The floor of a walk-in air shower is a 1.5 mm steel sheet. Joists under it carry the user across to two runners, one at each side.

- The runners' facing walls are 938.2 mm apart. The joist ends against them.
- At the top of each wall a runner lip, 18 mm wide and 1.2 mm thick, points toward the joist and lies directly under the floor sheet.
- The underside of the floor sheet is 53.5 mm above the ground when the levelling feet are wound in. The feet can lift the base by 15 mm more, so the ground gives no support.
- Joists lie 220 mm apart, middle to middle. The floor sheet may bridge at most 120 mm between them.
- Load: a user of 120 kg, 1200 N, standing on the middle of one joist.
- Dry, indoors, 5 to 40 °C.
- Five per cabin, 2000 a year.

One joist must bear the whole user over a free span of 938 mm, so I use all the height there is. A hat section 53.5 mm high and 70 mm wide, folded from 1 mm DC01, has I of about 87 000 mm⁴.

The moment is 1200 × 0.938/4 = 281 N m. With 32 mm to the far fibre that gives 281 000 × 32/87 000 = 103 MPa, under the 140 MPa at which the softest DC01 yields.

The lips face up and are 15 mm wide each. Their outer edges are 100 mm apart, which leaves 220 − 100 = 120 mm to bridge from joist to joist. Between its own two lips the hat is open, and there the floor sheet bridges about 70 mm.

Both ends are coped 20 mm long and 5 mm deep. That clears the runners' 18 mm lips, and the rest of the section can butt on their walls for welding.

Laser cutting makes the copes in the flat, and the press brake does the four bends. The joist is powder coated with the finished base.

CAD program (OpenSCAD, mm):

```openscad
// Floor joist. Its ends are coped round the runners' lips and butt on their walls.
// Drawn upside down: its lips lie on z = 0 with the hat above them. In the base it is turned over, lips up against the floor sheet.

$fn = 96;

WIDTH = 1240;
ROOM_W = 790;
BASE_H = 55;
T_BASE = 1.5;
T_FRAME = 1.2;
T_SKIN = 1;
T_WALL = 0.8;
X_ROOM = ROOM_W / 2;
HEM = 4;
X_LEDGE = X_ROOM + HEM;
// Measured from the cabin's middle: a side box stands over each runner, its room reaches from X_BAY to X_WALL, and the runner's middle is at X_DECK.
X_BAY = X_LEDGE + T_FRAME;
X_WALL = WIDTH / 2 - T_FRAME - T_WALL;
X_DECK = (X_BAY + X_WALL) / 2;
RIB_LIP = 15;
CHANNEL_W = 80;
CHANNEL_LIP = 18;
JOIST_W = 70;
JOIST_L = 2 * X_DECK - CHANNEL_W;
JOIST_COPE = [CHANNEL_LIP + 2, 5];

// The space under a hat channel, down to below its lips.
// Bends have an inside radius of t and an outside radius of 2 * t.
module hat_inside(width, height, lip, t) {
    x = width / 2 - t;
    ground = width / 2 + lip + 10 * t;
    offset(r = -2 * t) offset(r = 3 * t) offset(delta = -t)
        union() {
            translate([-x, -5 * t]) square([2 * x, height + 4 * t]);
            translate([-ground, -10 * t]) square([2 * ground, 10 * t]);
        }
}

// Section of a hat channel with its lips on y = 0.
module hat(width, height, lip, t) {
    intersection() {
        difference() {
            offset(r = t) hat_inside(width, height, lip, t);
            hat_inside(width, height, lip, t);
        }
        translate([-width / 2 - lip, -t])
            square([width + 2 * lip, height + 2 * t]);
    }
}

cope = JOIST_COPE[0];
deep = JOIST_COPE[1];

difference() {
    rotate([90, 0, 90])
        linear_extrude(height = JOIST_L, center = true)
            hat(JOIST_W, BASE_H - T_BASE, RIB_LIP, T_SKIN);
    for (i = [-1, 1])
        translate([i * JOIST_L / 2, 0, 0])
            cube([2 * cope, 2 * JOIST_W, 2 * deep], center = true);
}
```
